A gripping tool hangs from a robot's standard tool face, ISO 9409-1-50-4-M6. I need the spacer between that face and the tool's plate.

The robot's face is 63 mm across. It has a 31.5 mm recess 6 deep, four M6 threads 8.6 deep on a 50 mm circle at 45°, and a 6 mm pin hole on the same circle at 0°. The tool's plate is 7.94 mm thick, with a 25 mm centre hole, four 6.6 mm holes and a short pin slot in the same positions. Keep it 15 to 25 mm below the face, so that fingers reach the lines above it.

The tool must come off and return to the same place and angle. It weighs 2 kg, and the robot is rated for 6. Indoor use; 600 a year.

Returning to the same place takes a centre and an angle on both sides. A 31.46 mm spigot enters the robot's recess and a 24.96 mm pilot enters the plate. Each is 4 mm high, so neither reaches the bottom. One 6 mm dowel pressed right through fixes the angle at both faces.

The body is 20 mm thick, in the middle of the range. M6 × 35 screws then pass plate and adapter and leave 35 − 27.9 = 7.1 mm in the robot's threads, without touching the end of the 8.6 mm thread. The same four screws hold everything, so for them the adapter has only 6.6 mm clearance holes and no threads to wear out.

Everything but the five holes is round, so it is turned from 6061 bar. The outside matches the robot's 63 mm face. A 20 mm bore through the middle saves weight.

The part in build123d (millimetres):

```python
"""Tool adapter."""

import math
from types import SimpleNamespace as Sizes
from build123d import *

SCREW = {2.5: Sizes(pitch=0.45, clear=2.9, head=4.5, key=2), 3: Sizes(pitch=0.5, clear=3.4, head=5.5, key=2.5, sunk=6.72),
         4: Sizes(pitch=0.7, clear=4.5, head=7, key=3, sunk=8.96), 5: Sizes(pitch=0.8, clear=5.5, head=8.5, key=4, sunk=11.2),
         6: Sizes(pitch=1, clear=6.6, head=10, key=5), 8: Sizes(pitch=1.25, clear=9, head=13, key=6)}
FIT = 0.04
LEAD_IN = 0.5
TIGHT = 0.02
ISO_RIM = 63
ISO_RECESS = 31.5
ISO_PCD = 50
ISO_PIN = 6
ADAPTER_T = 20
ADAPTER_SPIGOT = 4
ADAPTER_PILOT = 25
ADAPTER_BORE = 20


def polar(r, angle, z=0):
    return Vector(r * math.cos(math.radians(angle)), r * math.sin(math.radians(angle)), z)


def spaced(count, first=0):
    return [first + k * 360 / count for k in range(count)]


def upward(r, z, angles):
    """Places on a bolt circle, looking up."""
    return [Pos(polar(r, a, z)) for a in angles]


def chamfered(points):
    """Points (r, z) of an outline; a third number breaks that corner by so much."""
    out = []
    for before, here, after in zip(points[-1:] + points[:-1], points, points[1:] + points[:1]):
        for near in (before, after) if len(here) == 3 else ():
            step = here[2] / math.dist(here[:2], near[:2])
            out.append((here[0] + (near[0] - here[0]) * step, here[1] + (near[1] - here[1]) * step))
        out += [here] if len(here) == 2 else []
    return out


def half_section(points):
    """The sketch that a round piece is revolved from."""
    with BuildSketch(Plane.XZ) as section:
        with BuildLine():
            Polyline(*chamfered(list(points)), close=True)
        make_face()
    return section.sketch


def iso_angles():
    return spaced(4, 45)


def adapter_outline():
    """From the pilot in the tool plate up to the spigot in the ISO 9409-1-50-4-M6 flange."""
    pilot, spigot, rim = (ADAPTER_PILOT - FIT) / 2, (ISO_RECESS - FIT) / 2, ISO_RIM / 2
    return [(pilot, -ADAPTER_T - ADAPTER_SPIGOT, LEAD_IN), (pilot, -ADAPTER_T), (rim, -ADAPTER_T, LEAD_IN), (rim, 0, LEAD_IN), (spigot, 0), (spigot, ADAPTER_SPIGOT, LEAD_IN)]


with BuildPart() as adapter:
    revolve(half_section([(ADAPTER_BORE / 2, -ADAPTER_T - ADAPTER_SPIGOT), *adapter_outline(), (ADAPTER_BORE / 2, ADAPTER_SPIGOT)]), Axis.Z)
    with Locations(*upward(ISO_PCD / 2, 0, iso_angles())):
        Hole(SCREW[6].clear / 2)
    with Locations((ISO_PCD / 2, 0)):
        Hole((ISO_PIN - TIGHT) / 2)

result = adapter.part
```
